Rubber suction cups hold glass on a robot's fingers. Something must keep each cup down without crushing it. Heights are from the finger's top face.

- The finger has a recess 1.2 deep, and in its middle an M4 thread through which the air is drawn.
- The cup's rubber floor lies in the recess: 1.8 thick, bored 10. Its top is at 0.6.
- Over the floor the cup is open 13.6 across.
- The floor must be squeezed by 0.3, the same on every cup, however hard the fitter tightens.
- The glass lies at 2 and must never be touched.
- A stuck sheet pulls on the cup with about 28 N.
- Cleanroom; cups are changed on site with a hand key.
- 960 a year.

The squeeze can't depend on the fitter, so the collar bottoms on metal. Its stem, 9.8 mm across, passes through the rubber and seats on the recess's floor. The head's underside is then at 0.3, and the 1.8 mm rubber is held at 1.5.

The head is 13 mm across, which fits the cup's 13.6 mm opening and grips a ring 1.5 mm wide. Its top is at 1.5, half a millimetre below the glass. A countersink takes a vented M4 screw flush, so the air passes through the screw itself.

At 960 a year it is a bar-turning job: 6061, with bore, countersink and stem cut in one chucking before parting off. The collars are then tumbled, which takes the burrs off edges that bear on rubber.

The model, in build123d:

```python
"""Pad collar. Seats on the finger, and so squeezes the pad's floor by a set amount."""

from build123d import *

PAD_H = 2
PAD_RECESS = (16, 1.2)
CLEARANCE = {3: 3.4, 4: 4.5, 5: 5.5, 6: 6.6, 8: 9, 12: 13.5}


def rounded(corners, r=0):
    """A polygon, anticlockwise, with its corners rounded."""
    with BuildSketch() as sketch:
        Polygon(*corners, align=None)
        if r:
            fillet(sketch.vertices(), r)
    return sketch.sketch


def spun(profile, mode=Mode.ADD, centre=(0, 0)):
    """Revolves a section of (diameter, z) or (diameter, z, chamfer) about an upright axis."""
    return revolve(Pos(*centre) * (Plane.XZ * rounded(section(profile))), Axis((*centre, 0), (0, 0, 1)), mode=mode)


def section(profile):
    """The (radius, z) corners of a turned section, with its chamfers."""
    points, corners = [Vector(p[0] / 2, p[1]) for p in profile], []
    for k, (point, (_, _, *size)) in enumerate(zip(points, profile)):
        neighbours = (points[k - 1], points[(k + 1) % len(points)])
        corners += [point + (other - point).normalized() * size[0] for other in neighbours] if size else [point]
    return [(p.X, p.Y) for p in corners]


PAD_BORE, PAD_FLOOR, PAD_SQUEEZE, COLLAR_D, COLLAR_TOP = 10, 0.6, 0.3, 13, PAD_H - 0.5
PAD_BOTTOM = -PAD_RECESS[1]
PAD_COLLAR = [(CLEARANCE[4], PAD_BOTTOM), (PAD_BORE - 0.2, PAD_BOTTOM), (PAD_BORE - 0.2, PAD_FLOOR - PAD_SQUEEZE), (COLLAR_D, PAD_FLOOR - PAD_SQUEEZE), (COLLAR_D, COLLAR_TOP),
              (2.24 * 4, COLLAR_TOP), (CLEARANCE[4], COLLAR_TOP - (2.24 * 4 - CLEARANCE[4]) / 2)]

with BuildPart() as collar:
    spun(PAD_COLLAR)

result = collar.part
```
